For a fan rotor that turns at up to 12,000 rpm for five years. Distances in mm from the end that lies in the hub.

- Plastic hub, moulded round the first 5.5. It must neither slip nor pull off when the server is knocked at 25 g.
- Two ball bearings, bore 3, at 8.5–12.5 and 27.5–31.5. Their inner rings must slide on by hand, because a spring preloads them with 4 N.
- A circlip DIN 471 3 x 0.4 bears on the rear bearing's outer face at 31.5, and takes preload and blade thrust. It is pushed on over the free end.
- Nothing may reach past 34.5, where a label closes the fan.

200,000 a year.

Sliding bearing rings need a hard, smooth and exact surface that won't rust. Stainless 420 can be hardened and then ground, so I start from wire of that steel.

The journal is ground to 2.99 mm. In a 3 mm bore that lets the rings slide under a 4 N spring without rattling.

The hub end is knurled to 3.2 mm over 4 mm. The plastic then flows on past the knurl, so the hub is locked both in turning and along the axis.

The clip's groove starts at 31.5 mm, level with the rear bearing's face. It is 2.8 mm across and 0.5 mm wide for the 0.4 mm clip. It is cut before hardening.

The shaft ends at 33.5 mm, which leaves 1.5 mm of steel behind the groove and 1 mm to the label. Both ends have 0.3 mm chamfers; the one at the free end leads in the bearings and the clip.

The part in FreeCAD (millimetres):

```python
"""Shaft. Its knurled end lies in the impeller's nave; the bearings sit on the ground part."""

import FreeCAD as App
import Part
from FreeCAD import Vector

SHAFT_D, SHAFT_Z, SHAFT_L, CHAMFER = 3, 3.5, 33.5, 0.3
KNURL_D, KNURL_L = 3.2, 4
CLIP_GROOVE = 2.8
CLIP_GROOVE_W = 0.5
CLIP_D = 4.3
JOURNAL_D = SHAFT_D - 0.01
TUBE_Z = 12
TUBE_L = 23
TUBE_END = TUBE_Z + TUBE_L

clip_base = Vector(0, 0, TUBE_END - SHAFT_Z)
clip_groove = Part.makeCylinder(CLIP_D / 2, CLIP_GROOVE_W, clip_base).cut(
    Part.makeCylinder(CLIP_GROOVE / 2, CLIP_GROOVE_W, clip_base)
)

shaft = Part.makeCylinder(JOURNAL_D / 2, SHAFT_L)
shaft = shaft.fuse(Part.makeCylinder(KNURL_D / 2, KNURL_L)).removeSplitter()
end_edges = [
    e
    for e in shaft.Edges
    if e.BoundBox.ZMax < 0.001 or e.BoundBox.ZMin > SHAFT_L - 0.001
]
shaft = shaft.makeChamfer(CHAMFER, end_edges)
shaft = shaft.cut(clip_groove)

result = shaft
Part.show(result)
```
